An underwater vehicle's electronics housing, an anodised aluminium tube of 120 mm diameter and about 6 kg in air, lies in two lower saddles whose flat tops end 1 mm below the tube's axis, with M6 threads 79 mm to either side. Design the upper half that clamps it down at each saddle; it should also carry five 6 mm cables that run along the tube, 95 mm from its axis, at 21°, 31° and 41° from the top on one side and at 31° and 41° on the other, and let a fitter lift them out by hand. Nothing may stand higher than 100 mm above the axis, the water may be salt, and 60 are needed a year.

The cap touches an anodised tube in salt water, so I make it of acetal, which neither scratches the coating much nor forms a galvanic pair with it. The whole outline is flat, so it is routed from 20 mm sheet.

The arch has a 60 mm inner radius and a 12 mm wall. Its feet end 1 mm above the axis. That leaves 2 mm to the saddle, so the screws clamp the tube before the halves can meet. The ears are 16 mm high, drilled 6.6 mm for the M6 screws, with flat seats cut for the heads.

A crest on top, 97 mm in radius, holds the cables. Its notches are 6.5 mm holes whose centres lie 2 mm inside the rim, so each mouth is only about 5 mm wide. A 6 mm cable snaps in and stays, yet pulls out by hand. A sixth notch, at the free 21° place, is a spare and makes the cap symmetrical.

CAD program (build123d, mm):

```python
"""Saddle cap. The upper leads snap into the notches of its crest.
The origin is on the tube's axis; y is up and z runs along the tube, so AFT points up here."""

from math import cos, hypot, radians, sin
from build123d import *

SIDES = (-1, 1)
CLEAR = {3: 3.4, 4: 4.5, 5: 5.5, 6: 6.6, 8: 9, 10: 11}  # ISO 273 clearance holes
SEAT_D = 12
HULL_WAIST = 120
SADDLE_T = 20
SADDLE_HALF = 90
SADDLE_SCREW_X = 79
SADDLE_GAP = 1
SADDLE_EAR = 16
SADDLE_WALL = 12
COMB_R, COMB_ANGLE, COMB_NOTCH, COMB_LIP = 95, 48, 6.5, 2  # the saddle caps' crests hold the upper leads
COMB_LEADS = {"starboard lamp": -41, "tilt": -31, "camera": -21, "spare": 21, "sonar": 31, "port lamp": 41}
AFT = (0, 1, 0)
HANGING = (Align.CENTER, Align.CENTER, Align.MAX)


def place(point, z, x=None):
    """A place at point with its z axis, and its x axis if that matters, along the given ways."""
    return Location(Plane(point, x_dir=x, z_dir=z))


def polar(radius, angle):
    return radius * cos(radians(angle)), radius * sin(radians(angle))


COMB = {name: polar(COMB_R, 90 - angle) for name, angle in COMB_LEADS.items()}


def outline(corners, plane=Plane.XY):
    """A closed sketch through corners (u, v) or (u, v, radius)."""
    with BuildSketch() as sketch:
        with BuildLine():
            Polyline([c[:2] for c in corners], close=True)
        make_face()
        for u, v, radius in (c for c in corners if len(c) > 2):
            fillet(sketch.vertices().sort_by_distance((u, v, 0))[0], radius)
    face = sketch.face()
    return plane * (face if face.normal_at().Z > 0 else -face)


def holes(places, d, depth):
    """Cuts a hole down each place's z axis into the piece being built."""
    with Locations(*places):
        Cylinder(d / 2, depth, align=HANGING, mode=Mode.SUBTRACT)


def up(places, by):
    """Places moved along their own z axes."""
    return [at * Pos(0, 0, by) for at in places]


def saddle_arch():
    """The saddle cap's outline, with the crest of its comb."""
    ring, crest = HULL_WAIST / 2 + SADDLE_WALL, COMB_R + COMB_LIP
    with BuildSketch() as arch:
        Circle(crest)
        add(outline([(0, 0), polar(2 * crest, 90 - COMB_ANGLE), polar(2 * crest, 90 + COMB_ANGLE)]), mode=Mode.INTERSECT)
        Circle(ring)
        RectangleRounded(2 * SADDLE_HALF, 2 * (SADDLE_GAP + SADDLE_EAR), 3)
        Circle(HULL_WAIST / 2, mode=Mode.SUBTRACT)
        split(bisect_by=Plane((0, SADDLE_GAP, 0), z_dir=AFT))
        fillet(arch.vertices().filter_by(lambda v: min(abs(hypot(v.X, v.Y) - r) for r in (ring, crest)) < 0.01 and abs(v.X) > 1), 5)
    return arch.sketch


with BuildPart() as cap:
    extrude(saddle_arch(), SADDLE_T / 2, both=True)
    holes([Pos(x, y, SADDLE_T / 2) for x, y in COMB.values()], COMB_NOTCH, SADDLE_T)
    seats = [place((s * SADDLE_SCREW_X, SADDLE_GAP + SADDLE_EAR, 0), AFT) for s in SIDES]
    holes(seats, CLEAR[6], SADDLE_EAR)
    holes(up(seats, COMB_R), SEAT_D, COMB_R)

result = cap.part
```
